- Decorative piece for the left front of a toy stunt car: it should look like bent silver tubes forming a bumper, a rail and an arch.
- Datum: x left from the car's middle, y rearward from the rear axle, z up from the floor, in mm.
- It lies on a level ledge of the painted ABS shell at z 53.4. The ledge is 1.4 thick, with two 1.9 holes at (27.6, -47) and (28.6, -42.4).
- The tubes must seem to run into moulded clamps of 3.3 radius on the shell: near (13, -66), (20, -58) and (29, -38), and a collar at (26, -38), where the arch's centre line is at z 67.5.
- The bonnet rises beside it. Ahead of the ledge, the nose's flat top passes below, at z 48 where y is -60, and rises rearward at 15 degrees.
- It takes scrapes when the car tumbles, in dry use.
- 200,000 a year.

Three real tubes would need bending, joining and three fixings. One ABS moulding gives the same look, takes silver paint and cements to the ABS shell.

The tubes are therefore round-topped walls, 5.4 mm wide at the top, with flanks that spread by 1 to 2 degrees so that the piece leaves its mould. A web fills the space under the arch, which stiffens the slender curve against scrapes. Bumper, rail and arch run into each other, so a single piece is placed.

Solid, the bumper would be 5.4 to 5.7 mm thick, where ABS should stay under about 3.5 mm, so sink marks would dent the tubes under their silver paint. Bumper and rail are therefore hollowed from below, to a roof and an outer wall of 1.5 mm, with a 1.8 mm cross rib left over each peg to carry it. These hollows are 1.8 mm wide and lie 0.3 mm outward of the tubes' middle, because the bonnet's slope takes its share of the inner walls: the rail's is down to about 0.7 mm at its foot. Beside the middle clamp the bumper is only some 3 mm thick. It stays solid there, which keeps its joint with the rail strong.

Solid, the arch's web would be only 2.4 to 3 mm thick just above the rail, which leaves no room for a hollow between two 1.5 mm walls. Under the arch the hollow is therefore open toward the bonnet, which hides it, and leaves a web of 2.3 mm.

The underside rests on the ledge and ends just above the nose. It stays 0.12 mm clear of the bonnet and every clamp, which leaves room for paint, while the clamps hide the tubes' ends. Only the bumper stands over the nose, so the sloping cut that clears the nose stops at y -50. If it ran on, it would lift the underside off the ledge behind y -42.8, by 0.7 mm at the rear clamp, and that slit would show.

Two 1.8 mm pegs enter the 1.9 mm holes. They reach 2.4 mm below the ledge's top, so they pass right through its 1.4 mm wall and fix the trim's position while the cement sets.

CAD program (build123d, mm):

```python
"""Left trim."""

from functools import cache
from math import copysign, cos, pi, radians, sin, tan
from build123d import *

DRAFT = 0.6
AXLE_Z = 29.5
WHEELBASE = 81
SPIN_TILT = 15  # the nose's flat top slopes down toward the front
FRONT = Pos(0, -WHEELBASE, AXLE_Z) * Rot(SPIN_TILT, 0, 0)  # the nose's frame: y runs rearward and up, along the slope of its top
HOOD = [(42, -68, 2, 28.8), (53, -66.2, 0.2, 27.8), (58, -63.4, -2.6, 26.6), (63, -59.2, -6.8, 25.4), (68, -53.4, -12.6, 24), (73, -46.4, -19.6, 22)]  # z, front, back, half width
CABIN_FRONT = -35.5
SHELL_FOOT = 42
LEDGE, LEDGE_Z = [(26.8, -57.6), (29.6, -53.2), (32.5, -38.5), (32.3, -33)], 53.4
TUBE_R, LUG_R, LUG_BLEND, TRIM_GAP = 2.7, 3.3, 0.55, 0.12
BUMPER, BUMPER_TOP = [(12.5, -66.6), (23.9, -60), (24.1, -55.5)], 55.2
RAIL, RAIL_TOP = [(21, -57.6), (26.3, -53), (29.1, -39)], 57.7
ARCH_CENTRE, ARCH_R, ARCH_YAW, ARCH_END = (28.2, -26, 46.5), 27, 10, -38
LUGS = [((9.4, -67), (13.3, -65.8), 56.3), ((18.3, -59), (21.6, -56.6), 59.8), ((28.8, -40), (29.3, -36.2), 58.6)]  # the clamps at the tubes' ends: from, to, top
TRIM_PEGS, PEG_D = [(27.6, -47), (28.6, -42.4)], 1.8
TRIM_WALL, HOLLOW_R = 1.5, 0.9  # roof and outer wall of the hollowed tubes, and half the width of the hollows in bumper and rail
BUMPER_HOLLOW = [(15.2, -65.4), (19, -63.2)]  # between two clamps
RAIL_HOLLOW = [(23.2, -56.1), (26.6, -53.2), (29.4, -39)]
ARCH_HOLLOW = (-0.8, 0, -0.5)  # how far the arch's hollow is moved, so that it opens toward the bonnet
NOSE_SECTION = [(24.2, 12.6), (27.1, 4), (26.4, -5), (22, -15.7), (9, -23.9)]


def slope(angle=DRAFT):
    return tan(radians(angle))


def peg(d, start, end, draft=DRAFT):
    """A round boss, pin or hole: d across at its start, narrowing toward its end."""
    start, way = Vector(start), Vector(end) - Vector(start)
    place = Plane(start, z_dir=way)
    return Solid.make_cone(d / 2, d / 2 - way.length * slope(draft), way.length, place) if draft else Solid.make_cylinder(d / 2, way.length, place)


def frustum(first, second):
    """A flat-sided solid between two polygons whose sides are parallel."""
    sides = [(first[k - 1], first[k], second[k], second[k - 1]) for k in range(len(first))]
    return Solid(Shell([Face(Wire.make_polygon(corners)) for corners in (first, second, *sides)]))


def block(xs, ys, zs, along="Z", draft=DRAFT):
    """A rib, pad or pocket: it has the given size at the first value of the axis named, and narrows toward the second."""
    spans, k = [xs, ys, zs], "XYZ".index(along)
    (u0, u1), (v0, v1) = sorted(spans[k - 2]), sorted(spans[k - 1])
    rings = []
    for level, e in zip(spans[k], (0, abs(spans[k][1] - spans[k][0]) * slope(draft))):
        corners = [(level, u, v) for u, v in ((u0 + e, v0 + e), (u1 - e, v0 + e), (u1 - e, v1 - e), (u0 + e, v1 - e))]
        rings.append([c[-k:] + c[:-k] for c in corners])
    return frustum(*rings)


def mound(rows, x=0, full=2):
    """A smooth body lofted upward through ovals (z, front, back, half width); full: 2 is an ellipse, more is squarer."""
    bulge = lambda v: copysign(abs(v) ** (2 / full), v)
    turns = [k * pi / 8 for k in range(16)]
    ovals = [[(x + half * bulge(sin(t)), (front + back) / 2 + (back - front) / 2 * bulge(cos(t)), z) for t in turns] for z, front, back, half in rows]
    return Solid.make_loft([Wire(Edge.make_spline(o, periodic=True, parameters=list(range(17)))) for o in ovals])


def hoop(r, top, bottom, draft=2):
    """The section of a round-topped wall: radius r under its top, flanks that spread down to its bottom."""
    spring = (r * cos(radians(draft)), top - r + r * sin(radians(draft)))
    foot = spring[0] + (spring[1] - bottom) * slope(draft)
    flanks = Wire.make_polygon([spring, (foot, bottom), (-foot, bottom), (-spring[0], spring[1])], close=False)
    return Face(Wire([*flanks.edges(), Edge.make_three_point_arc((-spring[0], spring[1]), (0, top), spring)]))


def tube(path, r, top, bottom):
    """A level round-topped wall along a path of two or three points in plan; its ends have draft."""
    path = [Vector(p) for p in path]
    with BuildPart() as wall:
        with BuildLine() as run:
            FilletPolyline(*path, radius=r + 1) if len(path) > 2 else Line(*path)
        way = (path[1] - path[0]).normalized()
        add(Solid.sweep(Plane(path[0], x_dir=Vector(0, 0, 1).cross(way), z_dir=way) * hoop(r, top, bottom), run.wire()))
        for end, inner in ((path[0], path[1]), (path[-1], path[-2])):
            split(bisect_by=Plane(end + (0, 0, bottom - 1), z_dir=(inner - end).normalized() - (0, 0, slope())))
    return wall.part.solid()


def eased(solid, radius, *ends):
    """The solid with a blend round its top face, or round the faces that look the given ways, except along their feet."""
    faces = [max(solid.faces().filter_by(GeomType.PLANE), key=lambda f: f.normal_at().dot(Vector(way))) for way in ends or [(0, 0, 1)]]
    foot = solid.bounding_box().min.Z + 0.1
    return solid.fillet(radius, [edge for face in faces for edge in face.edges() if edge.center().Z > foot])


def hood(inset=0):
    """The bonnet, from the bumper up to the deck."""
    rows = [(z - 0.45 * inset, front + 0.95 * inset, back - inset, half - inset) for z, front, back, half in HOOD[:-1]]
    z, front, back, half = HOOD[-1]
    return mound([*rows, (z - inset, front + 0.2 * inset, back - inset, half - 0.6 * inset)], full=2.15)


def ledge(inset=0):
    """The skirt that carries the left tube trim."""
    with BuildPart() as body:
        with BuildSketch(Plane.XY.offset(SHELL_FOOT - 1)):
            Polygon((17, LEDGE[0][1]), *LEDGE, (LEDGE[-1][0] - 1, -30), (17, -30), align=None)
            if inset:
                offset(amount=-inset, kind=Kind.INTERSECTION)
        extrude(amount=LEDGE_Z - max(inset, 0) - SHELL_FOOT + 1, taper=1)
    return body.part.solid()


def arch(r, y0, y1, bottom=LEDGE_Z):
    """The left arch tube with the web under it: a slice of a round-rimmed disc."""
    disc = Solid.revolve(hoop(r, ARCH_R + r - TUBE_R, 4, 1), 120, Axis.X)
    disc = Pos(ARCH_CENTRE) * Rot(0, 0, -ARCH_YAW) * Rot(60, 0, 0) * disc
    return disc.intersect(block((0, 60), (y0, y1), (bottom, 90))).solids()[0]


def lugs(grow=0):
    """The left side's clamps, and the collar at the arch's top."""
    collar = arch(LUG_R + grow, ARCH_END - grow, CABIN_FRONT + 1, LEDGE_Z - 1)
    out = [collar if grow else eased(collar, LUG_BLEND, (0, -1, 0))]
    for a, b, top in LUGS:
        way = (Vector(b) - Vector(a)).normalized()
        lug = tube([Vector(a) - way * grow, Vector(b) + way * grow], LUG_R + grow, top + grow, LEDGE_Z - 1 if b[1] > -50 else SHELL_FOOT - 1)
        out.append(lug if grow else eased(lug, LUG_BLEND, way, -way))
    return out


def trim_tubes():
    """The left bumper, rail and arch, before they are fitted to the shell."""
    with BuildPart() as tubes:
        add(arch(TUBE_R, -60, ARCH_END + 1))
        add(tube(RAIL, TUBE_R, RAIL_TOP, LEDGE_Z))
        add(tube(BUMPER, TUBE_R, BUMPER_TOP, SHELL_FOOT + 1))
    return tubes.part


def trim_bed():
    """What the left trim lies on and between."""
    over_nose = FRONT * block((-60, 60), (0, 35.6), (-20, NOSE_SECTION[0][1] + 0.6), draft=0)  # up to y -50: behind that the trim lies on the ledge
    return [hood(-TRIM_GAP), ledge(-TRIM_GAP), over_nose, *lugs(TRIM_GAP)]


def trim_hollows():
    """What is cored out of the left trim from below, against sink marks; a cross rib stays over each peg."""
    half = PEG_D / 2 + 0.05
    ribs = [block((20, 40), (y - half, y + half), (RAIL_TOP, LEDGE_Z - 2)) for _, y in TRIM_PEGS]
    rail = tube(RAIL_HOLLOW, HOLLOW_R, RAIL_TOP - TRIM_WALL, LEDGE_Z - 1).cut(*ribs).solids()
    bumper = tube(BUMPER_HOLLOW, HOLLOW_R, BUMPER_TOP - TRIM_WALL, SHELL_FOOT + 1)
    return [*rail, bumper, Pos(ARCH_HOLLOW) * arch(TUBE_R - TRIM_WALL, -60, ARCH_END - TRIM_WALL)]


@cache
def make_left_trim():
    with BuildPart() as trim:
        add(trim_tubes())
        for bed in trim_bed():
            add(bed, mode=Mode.SUBTRACT)
        add(trim_hollows(), mode=Mode.SUBTRACT)
        add([peg(PEG_D, (*p, LEDGE_Z + 0.5), (*p, LEDGE_Z - 2.4)) for p in TRIM_PEGS])
    return trim.part


result = make_left_trim()
```
